- Carries a servo motor's rotor and is itself the output.
- Datum: the motor's mounting face; stations in mm, positive to the rear.
- Output: plain, 19 h6, from -58 to -18.
- Lip seal for a 30 mm shaft: -5.5 to 1.5.
- Front bearing 30 x 62 x 16 from 4 to 20, located both ways; circlip 30 x 1.5 ahead of it.
- Rotor parts with 30 mm bores, pressed on from the rear, from 34.58 to 87.42; parallel key 8 x 7 x 45 centred at 61.
- Rear bearing 20 x 47 x 14 from 94.5 to 108.5.
- Encoder hub: bore 10 H7, 14 deep, seated at 114, drawn on by a central M4 screw.
- Loads: 490 N across at the tip, 98 N along, 14.1 N m peak.
- Held between centres for balancing and assembly.
- 20,000 a year.

The highest stress is at the root of the 19 mm end: 490 × 40 / 673 = 29 MPa in bending and 10.5 MPa in torsion, before the 1 mm fillet's notch effect. C45 bears that easily and can be hardened locally under the seal.

A 37 mm collar separates the two press fits: the front bearing stops on one side and the rotor on the other. Behind it the diameters only fall, 30, 26, 20, 16 and 10 mm, so each piece passes the smaller steps freely on its way to its own seat.

Ahead of the bearing, the seal's track is ground to 29.98 mm, under the 30.01 mm seat, so the bearing slides over it. A 3 mm cone leads the seal's lip on.

The seats of the bearings, rotor and encoder hub have reliefs at their shoulders for the grinding wheel's edge. The keyway is 4 mm deep. Centre holes at both ends serve grinding, balancing and assembly.

The part in OpenSCAD (millimetres):

```openscad
// Shaft.

$fn = 96;
eps = 0.01;

FRONT_BEARING = [30, 62, 16, 40];  // 6206
FRONT_BEARING_X = 4;
REAR_BEARING = [20, 47, 14, 28.6];  // 6204
REAR_BEARING_X = 94.5;
CIRCLIP_GROOVE_D = 28.6;
CIRCLIP_GROOVE_W = 1.6;
KEEPER_X = FRONT_BEARING_X + FRONT_BEARING[2];
WAVE_X = REAR_BEARING_X + REAR_BEARING[2];
STACK_X = 38;
SHEETS = 92;
SHEET_T = 0.5;
STACK_L = SHEETS * SHEET_T;
CORE_BORE = 30;
CORE_L = STACK_L / 2;
RING_T = 3.42;
KEY_W = 8;
KEY_H = 7;
KEY_L = 45;
KEY_SUNK = 4;
TIP_X = -58;  // shaft end 19 h6 x 40
END_D = 19;
END_L = 40;
SHOULDER_X = TIP_X + END_L;
COLLAR_D = 37;
NECK_D = 26;
TAIL_D = 16;
STUB_D = 10;
CORE_TIGHT = 0.03;
BEARING_TIGHT = 0.01;
COLLAR_END_X = STACK_X - RING_T;
CORE_SEAT_END_X = STACK_X + STACK_L + RING_T + 1.5;
HUB_X = 114;
STUB_L = 13;
STUB_THREAD_L = 9;
CENTRE_D = 5;

// A grinding relief, 2 wide, beside a shoulder at z; way points along the seat.
function relief(r, z, way) =
    let (points = [[r, z + 2 * way], [r - 0.25, z + 2 * way], [r - 0.25, z]])
    way < 0 ? points : [points[2], points[1], points[0]];

// An inner corner's fillet, between a seat of radius r and a shoulder at z; way points along the seat.
function fillet(r, z, radius, way) =
    let (steps = $fn / 4, start = way < 0 ? 180 : 270)
    [for (i = [0:steps])
        let (a = start - 90 * i / steps)
        [r + radius + radius * cos(a), z + way * radius + radius * sin(a)]];

END_R = END_D / 2 - 0.003;
TRACK_SEAT_R = FRONT_BEARING[0] / 2 - 0.01;
STUB_R = STUB_D / 2 - 0.005;
FRONT_SEAT_R = (FRONT_BEARING[0] + BEARING_TIGHT) / 2;
REAR_SEAT_R = (REAR_BEARING[0] + BEARING_TIGHT) / 2;
CORE_SEAT_R = (CORE_BORE + CORE_TIGHT) / 2;
CIRCLIP_GROOVE_X = FRONT_BEARING_X - CIRCLIP_GROOVE_W;
TAIL_X = WAVE_X + 1;
STUB_END_X = HUB_X + STUB_L;

// Half of the shaft's section, from [radius, z].
module half_section() {
    polygon([
        // output end
        [0, TIP_X + 6], [1, TIP_X + 6],
        [1, TIP_X + (CENTRE_D - 2) * 0.866], [CENTRE_D / 2, TIP_X],
        [END_R - 1, TIP_X], [END_R, TIP_X + 1],
        each fillet(END_R, SHOULDER_X, 1, -1),
        // the seal's lead-in and track
        [TRACK_SEAT_R - 1.3, SHOULDER_X], [TRACK_SEAT_R, SHOULDER_X + 3],
        [TRACK_SEAT_R, CIRCLIP_GROOVE_X],
        // circlip groove and front bearing seat
        [CIRCLIP_GROOVE_D / 2, CIRCLIP_GROOVE_X], [CIRCLIP_GROOVE_D / 2, FRONT_BEARING_X],
        [FRONT_SEAT_R, FRONT_BEARING_X],
        each relief(FRONT_SEAT_R, KEEPER_X, -1),
        // collar
        [COLLAR_D / 2 - 0.3, KEEPER_X], [COLLAR_D / 2, KEEPER_X + 0.3],
        [COLLAR_D / 2, COLLAR_END_X - 0.3], [COLLAR_D / 2 - 0.3, COLLAR_END_X],
        // core seat
        each relief(CORE_SEAT_R, COLLAR_END_X, 1),
        [CORE_SEAT_R, CORE_SEAT_END_X - 1.5], [CORE_SEAT_R - 0.6, CORE_SEAT_END_X],
        // neck and rear bearing seat
        each fillet(NECK_D / 2, CORE_SEAT_END_X, 0.8, 1),
        [NECK_D / 2, REAR_BEARING_X],
        each relief(REAR_SEAT_R, REAR_BEARING_X, 1),
        [REAR_SEAT_R, WAVE_X], [REAR_SEAT_R - 0.5, TAIL_X],
        // tail and stub
        each fillet(TAIL_D / 2, TAIL_X, 0.8, 1),
        [TAIL_D / 2, HUB_X],
        each relief(STUB_R, HUB_X, 1),
        [STUB_R, STUB_END_X - 0.5], [STUB_R - 0.5, STUB_END_X],
        [CENTRE_D / 2, STUB_END_X],
        [1, STUB_END_X - (CENTRE_D - 2) * 0.866],
        [0, STUB_END_X - (CENTRE_D - 2) * 0.866],
    ]);
}

module keyway() {
    translate([CORE_BORE / 2 - KEY_SUNK, 0, STACK_X + CORE_L])
        rotate([90, 0, 90])
            linear_extrude(KEY_H)
                hull()
                    for (side = [-1, 1])
                        translate([0, side * (KEY_L + 0.1 - KEY_W) / 2])
                            circle(d = KEY_W);
}

module shaft() {
    difference() {
        rotate_extrude() half_section();
        keyway();
        // threaded hole in the stub
        translate([0, 0, STUB_END_X - STUB_THREAD_L])
            cylinder(r = 2, h = STUB_THREAD_L + eps);
    }
}

shaft();
```
